- One sheet of the 112 mm stator stack in an eight-pole servo motor.
- Field: about 0.8 T in the air gap over 38 of each pole's 45 degrees, at up to 233 Hz.
- Rotor: 80.8 mm over its bandage; 0.6 mm clear all round.
- Winding: 24 coil sides at 15 degrees, each 30 mm² of copper in round 0.8 mm wire, drawn in from the bore; 0.25 mm liner and a 6 × 0.8 mm wedge.
- Housing: aluminium bore of 119.8 mm that must still grip at 100 °C.
- A 4 mm pin in the housing keys the stack; its tip lies 57.5 mm from the axis, midway between two coil sides.
- 5,000 stacks a year.

At 233 Hz eddy currents matter, so I take low-loss M270 sheet at 0.35 mm, 320 to a stack and 1.6 million a year. Numbers like these belong in a progressive die.

The bore is 82 mm, for the 0.6 mm gap. One slot pitch there is 10.7 mm, so a 5 mm tooth carries 0.8 × 10.7 / 5 = 1.7 T, near the useful limit. The teeth have parallel sides, which keeps that value along their length and lets the slots widen outward. Each slot ends at 53 mm radius and holds its copper at about 45% fill inside the liner. The 7 mm of iron behind carries half a pole's flux, about 1.6 T.

The slot mouth is 2.5 mm, wide enough for the wires to drop in and narrow enough to hold the wedge.

The rim is 120 mm, 0.2 mm over the housing's bore, and held to ±0.055 mm so that it grips warm. A notch 4.1 mm wide takes the pin. It lies behind a tooth, whose root gives the flux some room, but not enough: the notch is 2.7 mm deep and leaves 4.8 mm of iron to the corner of the slot on each side, where half a pole's flux would ask 1.6 × 7 / 4.8 = 2.3 T. So the iron saturates there whenever the gap between two poles passes. I accept that at one tooth in 24, but the first motor's cogging and voltage must show what it costs.

CAD program (CadQuery, mm):

```python
"""Stator lamination."""

import math
import cadquery as cq

PIN_ANGLE = 162
PIN_D = 4
PIN_L = 14
SPOT_R = 71.5
STATOR_SHEET = 0.35
STATOR_D, STATOR_BORE = 120, 82
SLOTS, TOOTH_W, SLOT_FROM, SLOT_TO, SLOT_MOUTH = 24, 5, 42.3, 53, 2.5
SLOT_PITCH = 360 / SLOTS
SLOT_ZERO = PIN_ANGLE - 5.5 * SLOT_PITCH  # the pin stands behind a tooth, and passes between two winding heads


def slot_half_width(radius):
    half = math.radians(SLOT_PITCH / 2)
    return radius * math.tan(half) - TOOTH_W / 2 / math.cos(half)


def slot_punch():
    """A slot on the x axis between parallel teeth, with its mouth to the bore."""
    near, far = slot_half_width(SLOT_FROM), slot_half_width(SLOT_TO)
    slot = (
        cq.Workplane("XY")
        .polyline([(SLOT_FROM, -near), (SLOT_TO, -far), (SLOT_TO, far), (SLOT_FROM, near)])
        .close()
        .extrude(STATOR_SHEET)
        .edges("|Z and >X")
        .fillet(1.5)
        .edges("|Z and <X")
        .fillet(0.3)
    )
    mouth_from = STATOR_BORE / 2 - 1
    mouth = (
        cq.Workplane("XY")
        .box(SLOT_FROM + 1 - mouth_from, SLOT_MOUTH, STATOR_SHEET, centered=(False, True, False))
        .translate((mouth_from, 0, 0))
    )
    return slot.union(mouth)


NOTCH_R, NOTCH_W = SPOT_R - PIN_L - 0.2, PIN_D + 0.1

sheet = cq.Workplane("XY").circle(STATOR_D / 2).circle(STATOR_BORE / 2).extrude(STATOR_SHEET)

punch = slot_punch()
for i in range(SLOTS):
    sheet = sheet.cut(punch.rotate((0, 0, 0), (0, 0, 1), SLOT_ZERO + i * SLOT_PITCH))

notch = (
    cq.Workplane("XY")
    .box(STATOR_D - 2 * NOTCH_R, NOTCH_W, STATOR_SHEET, centered=(True, True, False))
    .edges("|Z")
    .fillet(0.3)
    .translate((STATOR_D / 2, 0, 0))
    .rotate((0, 0, 0), (0, 0, 1), PIN_ANGLE)
)

result = sheet.cut(notch)
```
